- Removable base of a sealed servo, under its circuit board. Millimetres; Z 0 is the lowest plane allowed, X and Y from the centre.
- Meets a 40.5 × 20.5 body at Z 2.2. The body's opening is 38.86 × 18.86 and 1.5 deep, with a 0.5 cord O-ring at its mouth.
- Four M2 pan-head screws at X ±17.8, Y ±7.8, heads 1.6 high, threads in the body.
- Board 35.4 × 17 × 0.8, underside at Z 2.3, hung from the motor's pins. Parts and pins under it reach down to about Z 1. A self-adhesive insulating film, 0.1 thick, lies under them on the cover's floor.
- A flat lead, 4.8 × 1.6, leaves at one end with its underside at Z 3.1, in a rubber saddle 6.4 wide.
- Load: only the squeeze of the seals. Dust and splashes.
- 5,000 pieces a year.

There is little height here: from the base to the board is 2.3 mm. I leave a 0.6 mm floor, which with the film on it gives the parts 1.6 mm of depth, and mill the cover from 6061-T6 because so thin a floor must stay flat on its seal. It is anodised black.

A lip 1.5 mm high centres it in the body with 0.03 mm a side and backs the O-ring. Inside the lip a ledge lies 0.2 mm under the board, at Z 2.1. It should catch the board if pushed, but not lift it off its solder joints. The board stops after 0.2 mm, with its parts at Z 0.8, 0.1 mm above the film. This is why the floor is so thin: on a 0.8 mm floor, parts that reach Z 1 would touch the film at Z 0.9 after 0.1 mm, before the ledge caught the board.

The screw heads sink into corner recesses 1.6 mm deep, so nothing stands below the base. The inner tray bends round them at 3 mm radius to keep metal between. Each hole has a pocket for a sealing ring.

The lip is cut down to a sill for the lead at both ends, though only one has a cable. The cover can then go on either way round.

The model, in build123d:

```python
"""Bottom cover."""

from build123d import *

LENGTH = 40.5
WIDTH = 20.5
CORNER_R = 1.8
LOW_SEAM = 2.2
BASE_CHAMFER = 0.3
LEAD_IN = 0.2
SCREW_X, SCREW_Y, SIDE_SCREW_X, SIDE_SCREW_Y = 17.8, 7.8, 3.2, 8.25
RECESS = 4.6
RECESS_R = 2.2
SIDE_RECESS_W = 3.6
BASE_SEAT_Z = 1.6
CORNER_SCREWS = [(sx * SCREW_X, sy * SCREW_Y) for sx, sy in ((1, 1), (-1, 1), (-1, -1), (1, -1))]
SIDE_SCREWS = [(SIDE_SCREW_X, SIDE_SCREW_Y), (SIDE_SCREW_X, -SIDE_SCREW_Y)]
M2_CLEAR = 2.2
LIP_INSET = 0.85
LOW_LIP_H = 1.5
LIP_R = 1.6
LOW_LEDGE = LOW_SEAM + LOW_LIP_H
HEAD_GLAND_H = 0.32
CORNER_GLAND_D = 3.0
SIDE_GLAND_D = 2.6
FLOOR_Z = 0.6  # low enough for the ledge to catch the board before its parts touch the film
BOARD_Z = 2.3
BOARD_T = 0.8
BOARD_LEDGE_Z = BOARD_Z - 0.2  # the board hangs on the motor's pins, and the ledge only catches it
MOTOR_Z = BOARD_Z + BOARD_T
BOARD_NOTCH_R = 2.6
BAY_L = 37.4
BAY_W = 17.5
TRAY_L, TRAY_W, TRAY_COLUMN_R, TRAY_R = 36.4, 16.2, 3.0, 1.7
NOTCH_W = 6.4
BASE = (Align.CENTER, Align.CENTER, Align.MIN)


def level(z):
    return Plane.XY.offset(z)


def rim_at(shape, z):
    """The edges that lie at a height."""
    return shape.edges().filter_by(lambda e: all(abs(e.position_at(t).Z - z) < 1e-4 for t in (0, 0.4, 1)))


def case_outline():
    with BuildSketch() as sketch:
        RectangleRounded(LENGTH, WIDTH, CORNER_R)
    return sketch.sketch


def lip_outline(more=0.0):
    with BuildSketch() as sketch:
        RectangleRounded(LENGTH - 2 * (LIP_INSET - more), WIDTH - 2 * (LIP_INSET - more), LIP_R + more)
    return sketch.sketch


def recess_outline(side_screws):
    """The recesses for the screw heads, open to the sides."""
    with BuildSketch() as sketch:
        with GridLocations(LENGTH, WIDTH, 2, 2):
            RectangleRounded(2 * RECESS, 2 * RECESS, RECESS_R)
        if side_screws:
            with Locations((SIDE_SCREW_X, WIDTH / 2), (SIDE_SCREW_X, -WIDTH / 2)):
                SlotCenterToCenter(WIDTH - 2 * SIDE_SCREW_Y, SIDE_RECESS_W, rotation=90)
    return sketch.sketch


def head_glands(side_screws):
    with BuildSketch() as sketch:
        with Locations(*CORNER_SCREWS):
            Circle(CORNER_GLAND_D / 2)
        if side_screws:
            with Locations(*SIDE_SCREWS):
                Circle(SIDE_GLAND_D / 2)
    return sketch.sketch


def crown_outline(side_screws):
    """A cover's outer face."""
    with BuildSketch() as sketch:
        Rectangle(LENGTH, WIDTH)
        add(recess_outline(side_screws), mode=Mode.SUBTRACT)
    return sketch.sketch


def cornered_outline(length, width, column_r, corner_r):
    """A rectangle that keeps clear of the four corner screws."""
    with BuildSketch() as sketch:
        Rectangle(length, width)
        with Locations(*CORNER_SCREWS):
            Circle(column_r, mode=Mode.SUBTRACT)
        fillet(sketch.vertices().filter_by(lambda v: abs(v.X) > length / 2 - 1e-4 or abs(v.Y) > width / 2 - 1e-4), corner_r)
    return sketch.sketch


def board_room_outline():
    return cornered_outline(BAY_L, BAY_W, BOARD_NOTCH_R - 0.25, TRAY_R)


def tray_outline():
    return cornered_outline(TRAY_L, TRAY_W, TRAY_COLUMN_R, TRAY_R)


with BuildPart() as cover:
    with BuildSketch():
        add(crown_outline(side_screws=False))
    extrude(amount=BASE_SEAT_Z)
    chamfer(rim_at(cover, 0), BASE_CHAMFER)
    with BuildSketch(level(BASE_SEAT_Z)):
        add(case_outline())
    extrude(amount=LOW_SEAM - BASE_SEAT_Z)
    # Lip, ledge for the board, tray for the parts under it, and a sill for the lead at each end, so that it fits either way round
    with BuildSketch(level(LOW_SEAM)):
        add(lip_outline())
    extrude(amount=LOW_LIP_H)
    chamfer(rim_at(cover, LOW_LEDGE), LEAD_IN / 2)
    for outline, floor in ((board_room_outline(), BOARD_LEDGE_Z), (tray_outline(), FLOOR_Z)):
        with BuildSketch(level(floor)):
            add(outline)
        extrude(amount=LOW_LEDGE - floor, mode=Mode.SUBTRACT)
    with Locations((LENGTH / 2, 0, MOTOR_Z), (-LENGTH / 2, 0, MOTOR_Z)):
        Box(2 * (LENGTH - BAY_L), NOTCH_W, LOW_LIP_H, align=BASE, mode=Mode.SUBTRACT)
    with Locations(*CORNER_SCREWS):
        Cylinder(M2_CLEAR / 2, LOW_LEDGE, align=BASE, mode=Mode.SUBTRACT)
    extrude(level(BASE_SEAT_Z) * head_glands(side_screws=False), amount=HEAD_GLAND_H, mode=Mode.SUBTRACT)

result = cover.part
```
